On a welded axle gripper, a lattice tower is joined to the end of the main beam. Please design the cross plate between them.

Datum: the beam's centreline and the top of its base plate. The beam's two upright webs, 5 mm thick, have their inner faces 50 mm to each side and end 135 mm high. The tower's two side plates, also 5 mm, butt against the far face of this part, with their outer faces 45 mm to each side. So the forces must step sideways from one pair to the other.

A hook on the tower carries 940 N, about 250 mm away. A handle beam higher up shares the load, but don't count on it for the shear. Weight on the gripper costs lifting capacity. 12 a year.

The tower plates don't line up with the webs, so a plate across the beam's end has to pass the load sideways. Laser-cut S355, 5 mm like its neighbours, welds to both without a change in thickness.

It fills the space between the webs, 100 mm wide and 135 mm high, and closes the beam's end. A window of 50 x 85 mm takes out metal in the middle, where no plate lands. The strips left at each side are 25 mm wide and run from 25 to 50 mm off centre; the tower's plates meet them between 40 and 45 mm, with 5 mm left for a weld beside the web.

The load steps sideways between 45 and 50 mm off centre, through the full height at each side. With all 940 N there, the shear stress is 940 / (2 x 135 x 5) = 0.7 MPa. The hook's lever also makes the tower's plates pull and push square to the rib, 7.5 mm inside the webs. If the handle beam took none of that moment, 940 x 250 = 235,000 N mm, the load along each plate would peak at 6 x 117,500 / 135² = 39 N/mm and bend the rib to 6 x 39 x 7.5 / 5² = 70 MPa, a fifth of the yield strength. The window's corners have a 10 mm radius.

The model, in build123d:

```python
"""Tower rib, drawn lying flat: x runs across from the beam's centreline, y up from the top of the base plate, and z toward the tower."""

from functools import cache
from build123d import *

WEB_T = 5
POST = 100


def outline(points, radius=0):
    """A closed outline through (x, y) or (x, y, corner radius)."""
    if sum(a[0] * b[1] - b[0] * a[1] for a, b in zip(points, [*points[1:], points[0]])) < 0:
        points = points[::-1]
    with BuildSketch() as sketch:
        Polygon(*[p[:2] for p in points], align=None)
        for x, y, r in ((*p, radius)[:3] for p in points):
            if r:
                fillet(sketch.vertices().sort_by_distance((x, y, 0))[0], r)
    return sketch.sketch


def both_sides(half):
    return [*half, *[(-p[0], *p[1:]) for p in half[::-1]]]


def window(at, w, h, r):
    with Locations(at):
        RectangleRounded(w, h, r, mode=Mode.SUBTRACT)


@cache
def make_tower_rib():
    with BuildPart() as rib:
        with BuildSketch():
            add(outline(both_sides([(POST / 2, 0), (POST / 2, 135)])))
            window((0, 68), 50, 85, 10)
        extrude(amount=WEB_T)
    return rib.part


result = make_tower_rib()
```
